In a carrier's steered drive module this piece joins the steering bearing to two vertical guide poles. From the steering axis, in mm, it takes the bearing's outer ring (380 diameter; sixteen M12 screws on radius 175, the first at 11.25°); bushes 50 x 20 with wipers 52 x 4 for the poles at (±130, -265); an idler's 30 mm spigot and M12 screw at (0, -224); a servo's 70 mm pilot and four M8 screws on radius 50 at (0, -328); and M6 cover posts at (±150, 137) and (±62, -300). A turntable of 280 diameter turns inside it, flush under the ring's turning inner part, which reaches radius 148. A 12 mm pin in its rim, pointing to +y and reaching radius 154, must be stopped at ±105°. Beneath, a steel wall joins it from y -190 to -215. The wheel presses up with 10.4 kN. 50 a year.

All these seats have to agree with each other, so I put them in one plate: S355, 25 mm, laser-cut, welded to the rest of the mount, and only then bored from one zero. The thickness serves twice: 5 mm of seat over 20 mm of M12 thread, and 20 mm of bush under a 5 mm wiper seat.

The bearing sits in a recess of 380.2 mm. Inside it a 312 mm bore clears the turntable and its pin. A sector left standing down to radius 143 stops the pin at 105° each way, so no separate stops are needed. Its top lies 2 mm under the bearing's seat, clear of the turning ring.

The outline is a half disc of radius 215 that runs on straight past the poles, with a 136 mm tongue for the servo. Six 9 mm holes hold the plate on the milling fixture.

The model, in build123d:

```python
"""Mount plate."""

import math
from functools import cache
from build123d import *

CLEARANCE = {3: 3.4, 4: 4.5, 5: 5.5, 6: 6.6, 8: 9, 10: 11, 12: 13.5, 16: 17.5}  # screw holes
PITCH = {3: 0.5, 4: 0.7, 5: 0.8, 6: 1, 8: 1.25, 10: 1.5, 12: 1.75, 16: 2}
STEER = 105
PLATE_T = 25  # the plate's thickness
RING_D = 380
RING_HOLES = 16
RING_OUTER_R = 175
RING_START = 11.25
PILOT_PLAY = 0.2
DOWEL_D = 12
SECTOR_R, SECTOR_RELIEF = 143, 2
MODULE = 4
GEAR_TEETH = 80
IDLER_TEETH = 32
PINION_TEETH = 20
IDLER_Y = -MODULE * (GEAR_TEETH + IDLER_TEETH) / 2
PINION_Y = IDLER_Y - MODULE * (IDLER_TEETH + PINION_TEETH) / 2
IDLER_PIN = 30
IDLER_SINK = 6
SERVO_PILOT = 70
SERVO_BOLTS = 50
MOUNT_R, MOUNT_BORE, MOUNT_SEAT, MOUNT_BACK, TONGUE_W, TONGUE_END = 215, 312, 5, -312, 136, -400
MOUNT_CLAMPS = [(x, y) for x in (-195, 195) for y in (-120, -290)] + [(-35, 201), (35, 201)]  # holes for the milling fixture
POST_STUD = 10
POSTS = [(s * x, y) for x, y in ((150, 137), (62, -300)) for s in (-1, 1)]
POLE_X = 130
POLE_Y = -265
POLE_BUSH = 50
POLE_BUSH_L = 20
WIPER_D = 52
WIPER_SEAT = PLATE_T - POLE_BUSH_L


def half_section(points):
    """The face that is revolved about Z, through (radius, z) points."""
    with BuildSketch(Plane.XZ) as section:
        with BuildLine():
            Polyline(*points, close=True)
        make_face()
    return section.sketch


def revolved(points):
    with BuildPart() as piece:
        revolve(half_section(points), axis=Axis.Z)
    return piece.part


def blind(places, d, depth):
    """Tapped holes with that much thread; the core drill goes three pitches deeper and ends in its point."""
    core, end = (d - PITCH[d]) / 2, -depth - 3 * PITCH[d]
    hole = revolved([(0, 0), (d / 2, 0), (d / 2, -depth), (core, -depth), (core, end), (0, end - 0.6 * core)])
    return [place * hole for place in places]


@cache
def make_mount_plate():
    flank = Vector(0, MOUNT_R).rotate(Axis.Z, STEER)
    with BuildPart() as mount:
        with BuildSketch() as outline:
            with BuildLine():
                CenterArc((0, 0), MOUNT_R, 0, 180)
                side = [(MOUNT_R, 0), (MOUNT_R, MOUNT_BACK), (TONGUE_W / 2, MOUNT_BACK), (TONGUE_W / 2, TONGUE_END)]
                Polyline(*side, *[(-x, y) for x, y in side[::-1]])
            make_face()
            fillet(outline.vertices().filter_by_position(Axis.Y, TONGUE_END, MOUNT_BACK), 12)
        extrude(amount=PLATE_T)
        with Locations((0, 0, PLATE_T)):
            CounterBoreHole(MOUNT_BORE / 2, (RING_D + PILOT_PLAY) / 2, MOUNT_SEAT)  # centres the slewing bearing
            with PolarLocations(RING_OUTER_R, RING_HOLES, RING_START):
                Hole(6)
            with Locations((-POLE_X, POLE_Y), (POLE_X, POLE_Y)):
                CounterBoreHole(POLE_BUSH / 2, WIPER_D / 2, WIPER_SEAT)
            with Locations((0, IDLER_Y)):
                CounterBoreHole(6, IDLER_PIN / 2, IDLER_SINK + 1)
            with Locations((0, PINION_Y)):
                Hole(SERVO_PILOT / 2)
                with PolarLocations(SERVO_BOLTS, 4, 45):
                    Hole(CLEARANCE[8] / 2)
            with Locations(*MOUNT_CLAMPS):
                Hole(CLEARANCE[8] / 2)
        with BuildSketch():  # the sector's ends stop the steering
            with Locations((0, -DOWEL_D / 2 / math.sin(math.radians(STEER)))):
                Polygon((0, 0), (flank.X, flank.Y), (flank.X, -MOUNT_R), (-flank.X, -MOUNT_R), (-flank.X, flank.Y), align=None)
            Circle(MOUNT_BORE / 2, mode=Mode.INTERSECT)
            Circle(SECTOR_R, mode=Mode.SUBTRACT)
        extrude(amount=PLATE_T - MOUNT_SEAT - SECTOR_RELIEF)
        add(blind([Pos(x, y, PLATE_T) for x, y in POSTS], 6, POST_STUD + 2), mode=Mode.SUBTRACT)
    return mount.part


result = make_mount_plate()
```
